- Carries three servo motors on a robot's elbow and closes the greased gear chamber behind them. 300 a year.
- Datum: the forearm's axis on the housing's joint face; y sideways, z up. The face spans y = -121 to 286 and z = -133 to 135.
- Motors at (0, 0) and (138.5, ±67.4): 130 mm square, 110 mm spigot, four M8 x 25 on a 145 mm circle through a 14 mm flange, 11 kg, up to 33 N m.
- The two outer motors carry pinions 104 mm across and must come out with them. The pinions' noses run in bearings in the housing.
- Housing threads M8 at (-103, 62), (-109, -48), (20, ±122), (215, 110), (215, 0), (215, -70). 8 mm dowels at (215, -35) and (-25, 120).
- A sheet hood lies on the top and far edges, with M5 screws at y = 120 and 250, and at z = -55 and 95.

What matters here is position: the motor shafts must line up with bearings in another part. I laser-cut the outline from 6061-T6 plate, then machine the three spigot bores, the dowel hole and the dowel slot in one set-up.

The dowel at (215, -35) places the plate. The one at (-25, 120), 286 mm away, only stops it turning, so it gets a slot that points at the first. Two round holes would fight any error in their spacing.

The bores go right through at 110 mm, so a 104 mm pinion passes with 3 mm to spare all round. The plate is 20 mm thick. The motors' M8 threads are 13 mm deep and their drill points stop 1.2 mm short of the far side, which keeps the grease in. The same thickness takes the hood's M5 threads in the edges. The seven fixing screws are sunk 9 mm.

The part in FreeCAD (millimetres):

```python
"""Motor plate. The origin lies 225 below the forearm's axis: x is the brief's y, and y is the brief's z + 225.
z runs from the housing's joint face at 0 to the motors' face at 20."""

import math
import FreeCAD as App
import Part
from FreeCAD import Vector

X, Y, Z = Vector(1, 0, 0), Vector(0, 1, 0), Vector(0, 0, 1)
PITCH = {5: 0.8, 8: 1.25}  # ISO coarse threads
CLEAR = {8: 9}  # clearance holes
HEAD = {8: 13}  # ISO 4762 heads
PILOT = 0.06  # play of a large spigot in its seat
SLIP = 0.02  # play of the dowel across its slot


def polar(radius, angle):
    return radius * math.cos(math.radians(angle)), radius * math.sin(math.radians(angle))


def around(middle, circle, count):
    """Points on a bolt circle, in even steps that straddle the x axis."""
    return [middle + Vector(*polar(circle / 2, (k + 0.5) * 360 / count), 0) for k in range(count)]


def rounded(corners):
    """A face through corners (u, v) or (u, v, radius)."""
    points, runs = [Vector(c[0], c[1], 0) for c in corners], []
    for k, (corner, here) in enumerate(zip(corners, points)):
        radius = corner[2] if len(corner) > 2 else 0
        if not radius:
            runs.append([here])
            continue
        back = (points[k - 1] - here).normalize()
        on = (points[(k + 1) % len(points)] - here).normalize()
        half = back.getAngle(on) / 2
        reach = radius / math.tan(half)
        middle = here + (back + on).normalize() * (radius / math.sin(half) - radius)
        runs.append([here + back * reach, middle, here + on * reach])
    return joined(runs)


def joined(runs):
    edges = []
    for run, following in zip(runs, [*runs[1:], runs[0]]):
        if len(run) == 3:
            edges.append(Part.Arc(*run).toShape())
        if (following[0] - run[-1]).Length > 1e-6:
            edges.append(Part.LineSegment(run[-1], following[0]).toShape())
    return Part.Face(Part.Wire(edges))


def tap_lead(size):
    """How far a thread is cut beyond its screw's tip."""
    return math.ceil(1.5 * PITCH[size])


def tapped(points, into, size, depth):
    """Blind tapped holes; threads are drawn at their major diameter."""
    core = round(size - PITCH[size] + 0.001, 1) / 2
    drilled = depth + 3 * PITCH[size]
    tools = []
    for p in points:
        tools += [
            Part.makeCylinder(size / 2, depth, p, into),
            Part.makeCylinder(core, drilled - depth, p + into * depth, into),
            Part.makeCone(core, 0, 0.6 * core, p + into * drilled, into),
        ]
    return tools


J4_RISE = 225


def in_plate(points, z):
    """Points of the plate at height z, from places measured from the forearm's axis."""
    return [Vector(u, J4_RISE + v, z) for u, v in points]


# The AC servo motors
SMALL_FLANGE = 14
SMALL_SPIGOT = 110
SMALL_CIRCLE = 145
SMALL_SCREW = (8, 25)  # size, length

GEAR_MODULE = 2
PINION_TEETH, WHEEL_TEETH = 50, 104
MOTOR_SPREAD = 7.5 * 360 / WHEEL_TEETH  # each pinion faces a gap of both wheels
PLATE_THICK = 20
MOTOR_Y, MOTOR_Z = polar(GEAR_MODULE * (PINION_TEETH + WHEEL_TEETH) / 2, MOTOR_SPREAD)
MOTORS = [(MOTOR_Y, -MOTOR_Z), (MOTOR_Y, MOTOR_Z), (0, 0)]  # J4, J5, J6
LOBE_FAR = 288
LOBE_FOOT = 131
LOBE_TOP = 362
PLATE_POINTS = [(-103, 62), (-109, -48), (20, 122), (20, -122), (215, 110), (215, 0), (215, -70)]
PLATE_DOWELS = [(-25, 120), (215, -35)]


def motor_plate_outline():
    return rounded([
        (-121, 172, 26),
        (-22, 92, 60),
        (205, 92, 10),
        (222, LOBE_FOOT + 2, 10),
        (LOBE_FAR - 2, LOBE_FOOT + 2, 6),
        (LOBE_FAR - 2, LOBE_TOP - 2, 6),
        (-20, LOBE_TOP - 2, 80),
        (-121, 305, 26),
    ])


HOOD_POINTS = [
    [Vector(y, LOBE_TOP - 2, PLATE_THICK / 2) for y in (120, 250)],
    [Vector(LOBE_FAR - 2, z, PLATE_THICK / 2) for z in (170, 320)],
]

cuts = []

# Motor seats, chamfered at the mouth
seat, lead = (SMALL_SPIGOT + PILOT) / 2, 1
for p in in_plate(MOTORS, 0):
    cuts.append(Part.makeCylinder(seat, PLATE_THICK - lead, p))
    cuts.append(Part.makeCone(seat, seat + lead, lead, p + Z * (PLATE_THICK - lead)))

# Counterbored screw holes
for p in in_plate(PLATE_POINTS, 0):
    cuts.append(Part.makeCylinder(CLEAR[8] / 2, PLATE_THICK, p))
    cuts.append(Part.makeCylinder((HEAD[8] + 2) / 2, 9, p + Z * (PLATE_THICK - 9)))

# Dowel hole, and the slot that points to it
CLOCKING_DOWEL, PLACING_DOWEL = in_plate(PLATE_DOWELS, 0)
cuts.append(Part.makeCylinder(8 / 2, PLATE_THICK, PLACING_DOWEL))

slot_length, slot_width = 10, 8 + SLIP
along = (PLACING_DOWEL - CLOCKING_DOWEL).normalize()
end = along * ((slot_length - slot_width) / 2)
tip = along * (slot_length / 2)
side = Z.cross(along) * (slot_width / 2)
slot = joined([
    [CLOCKING_DOWEL + end - side, CLOCKING_DOWEL + tip, CLOCKING_DOWEL + end + side],
    [CLOCKING_DOWEL - end + side, CLOCKING_DOWEL - tip, CLOCKING_DOWEL - end - side],
])
cuts.append(slot.extrude(Z * PLATE_THICK))

# Threads for the motors and the hood
size, length = SMALL_SCREW
motor_points = [p for m in in_plate(MOTORS, PLATE_THICK) for p in around(m, SMALL_CIRCLE, 4)]
cuts += tapped(motor_points, -Z, size, length - SMALL_FLANGE + tap_lead(size))
cuts += tapped(HOOD_POINTS[0], -Y, 5, 10)
cuts += tapped(HOOD_POINTS[1], -X, 5, 10)

plate = motor_plate_outline().extrude(Z * PLATE_THICK)
result = plate.cut(cuts)
Part.show(result)
```
